Two of these hold up the top of a parts stand, so we need 4,000 a year.

Datum: the middle of the portal, level with the top faces of the two bars it stands on; y runs along the portal. Each bar is flat aluminium, 100 wide in y, centred at y = ±271, and reaches well past ±40 in x. A 9 mm hole goes down through each bar at x = 45, y = ±271. Across the top lies an aluminium channel, 80 × 40 × 4 and 552 long. Its back faces up at z = 174, its flanges hang down, and both ends are cut at 45°. A square tube is fixed along it.

The load is 500 N downward on the middle of the top. The stand is welded and then painted, and it stands indoors where people see it, so the corners should look closed.

The beam's ends are already cut at 45°, so the neatest partner is the same 80 × 40 × 4 channel with one matching mitre. Back meets back and flange meets flange, which closes the corner. It is sawn from 6061-T6 stock, 174 mm long at the back and 134 at the flange tips. The other end is cut square. There are no holes.

The back faces outward, flush with the beam's end at y = ±276. The foot then lies wholly on the bar, with 10 mm or more to the bar's edges. The bar's 9 mm hole, though, comes within 0.5 mm of the flange at x = 40, and a weld all round would run into it. The weld therefore leaves out that corner: it stops at y = ±260 on the flange and at x = 35 on the back.

Each upright carries 250 N. If the corner were fully stiff, it would also see 500 × 552/8 = 34.5 N·m. The channel's weaker direction has a section modulus of about 3,200 mm³, so the stress is 11 MPa, low even for metal softened by welding. Tumbling takes off the saw burrs before welding and powder coating.

The part in FreeCAD (millimetres):

```python
"""Portal upright, drawn as the one at y = -276. The origin is at its foot, in the middle of the back's outer face; the flanges point to +y.
BAR_TOP and PORTAL_TOP are heights above the floor."""

import FreeCAD as App
import Part
from FreeCAD import Vector

BAR_TOP = 262
CHANNEL, CHANNEL_T = (80, 40), 4
PORTAL_TOP = 436


def mirrored(points):
    """A closed outline from its half on the +x side."""
    return [*points, *((-x, y) for x, y in reversed(points))]


def polygon(points):
    points = [Vector(*p) for p in points]
    return Part.Face(Part.makePolygon(points + points[:1]))


length = PORTAL_TOP - BAR_TOP

w, h = CHANNEL
profile = polygon(mirrored([(w / 2, 0), (w / 2, h), (w / 2 - CHANNEL_T, h), (w / 2 - CHANNEL_T, CHANNEL_T)]))
channel = profile.extrude(Vector(0, 0, length))

# 45 degree mitre at the top, falling towards the flanges' edges
x = -w / 2 - 1
mitre = polygon([(x, -1, length + 1), (x, h + 1, length - h - 1), (x, h + 1, length + 1)])
channel = channel.cut(mitre.extrude(Vector(w + 2, 0, 0)))

result = channel
Part.show(result)
```
